Two equal spur gears link a pair of parallel shafts, 86 mm apart, in the greased side chamber of a robot's wrist. With the end face of the shaft's bearing ring as datum, the 12 mm shaft reaches to 15.5 mm and has an M5 thread in its end; its key is 4 mm wide, stands 1.5 mm proud and spans 2 to 14 mm. Screw heads 5 mm high stand round the bearing on a 58 mm circle, the chamber's wall is 47.5 mm from the shaft's axis, and its lid lies at 25.8 mm, with 7 mm of washer and screw to fit under it. The pair passes 13 N m at peak, reversing, at 1,950 rpm. At two per robot that makes 3,000 a year.

Equal gears at 86 mm come out as 43 teeth of module 2, 90 mm across the tips, which leaves 2.5 mm to the chamber's wall.

The teeth have to pass over the screw heads round the bearing. So a 22 mm hub, 7 mm long, rests on the bearing ring and lifts the toothed disc 2 mm clear of them. The disc is 9 mm wide and ends at 16 mm. That is 0.5 mm past the shaft, so the end washer presses on the gear, and the screw head still stays 2.8 mm under the lid.

Tooth force is 13 / 0.043 = 300 N, about 43 MPa at the root. Tempered 42CrMo4 carries this without a hard case. The gear can therefore be hobbed as the last shaping step, on its own bore, which keeps it accurate for a pitch-line speed of 8.8 m/s. The teeth are thinned by 0.06 mm for backlash, 0.03 mm on each flank, and the gear is blackened.

The part in CadQuery (millimetres):

```python
"""Spur gear; the end face of the bearing ring is at z = 86, and z rises toward the lid."""

import math
import cadquery as cq

KEY = (4, 1.5)  # DIN 6885: width, height above the shaft
LEAD_IN = 0.5

SPUR_MODULE, SPUR_TEETH = 2, 43
CHEEK_FLOOR = 80
CARTRIDGE_END = CHEEK_FLOOR + 6
PRESSURE_ANGLE = 20
BACKLASH = 0.06


def gap_angle(radius, module, teeth, backlash, pressure_angle):
    """From the middle of a tooth gap to its involute flank."""
    pitch, alpha = module * teeth / 2, math.radians(pressure_angle)
    roll = math.acos(min(pitch * math.cos(alpha) / radius, 1))
    return math.pi / 2 / teeth + backlash / 2 / pitch + math.tan(roll) - roll - math.tan(alpha) + alpha


def flank(module, teeth, backlash=BACKLASH, pressure_angle=PRESSURE_ANGLE):
    """One side of a tooth gap, as (radius, angle from the gap's middle), from the root to past the tip."""
    pitch = module * teeth / 2
    root = pitch - 1.25 * module
    low, high = max(pitch * math.cos(math.radians(pressure_angle)), root + 0.2 * module), pitch + 1.2 * module
    radii = (root, *(low + (high - low) * share for share in (0, 0.12, 0.35, 0.65, 1)))
    return [(radius, gap_angle(radius, module, teeth, backlash, pressure_angle)) for radius in radii]


def tooth_gap(side, start, end):
    other = [(x, -y) for x, y in side]
    return (
        cq.Workplane("XY", origin=(0, 0, start))
        .moveTo(*side[0])
        .lineTo(*side[1])
        .spline(side[2:], includeCurrent=True)
        .lineTo(*other[-1])
        .spline(other[-2:0:-1], includeCurrent=True)
        .lineTo(*other[0])
        .close()
        .extrude(end - start)
    )


BORE, HUB = 12, 22
SPUR_START, SPUR_END = 93, 102

bore, hub, tip = BORE / 2, HUB / 2, SPUR_MODULE * (SPUR_TEETH + 2) / 2

# Hub, toothed rim and bore, with a lead-in on each edge
blank = (
    cq.Workplane("XZ")
    .polyline(
        [
            (hub - LEAD_IN, CARTRIDGE_END),
            (hub, CARTRIDGE_END + LEAD_IN),
            (hub, SPUR_START),
            (tip - LEAD_IN, SPUR_START),
            (tip, SPUR_START + LEAD_IN),
            (tip, SPUR_END - LEAD_IN),
            (tip - LEAD_IN, SPUR_END),
            (bore + LEAD_IN, SPUR_END),
            (bore, SPUR_END - LEAD_IN),
            (bore, CARTRIDGE_END + LEAD_IN),
            (bore + LEAD_IN, CARTRIDGE_END),
        ]
    )
    .close()
    .revolve(360, (0, 0, 0), (0, 1, 0))
)

# A tooth and the key lie on +x
side = [(r * math.cos(a), r * math.sin(a)) for r, a in flank(SPUR_MODULE, SPUR_TEETH)]
gap = tooth_gap(side, SPUR_START, SPUR_END).val()
gaps = (
    cq.Workplane("XY")
    .polarArray(0, 180 / SPUR_TEETH, 360, SPUR_TEETH)
    .eachpoint(lambda loc: gap.moved(loc))
)

keyway_top = bore + KEY[1] + 0.3
keyway = cq.Workplane("XY", origin=(0, 0, CARTRIDGE_END)).box(
    keyway_top, KEY[0], SPUR_END - CARTRIDGE_END, centered=(False, True, False)
)

result = blank.cut(gaps).cut(keyway)
```
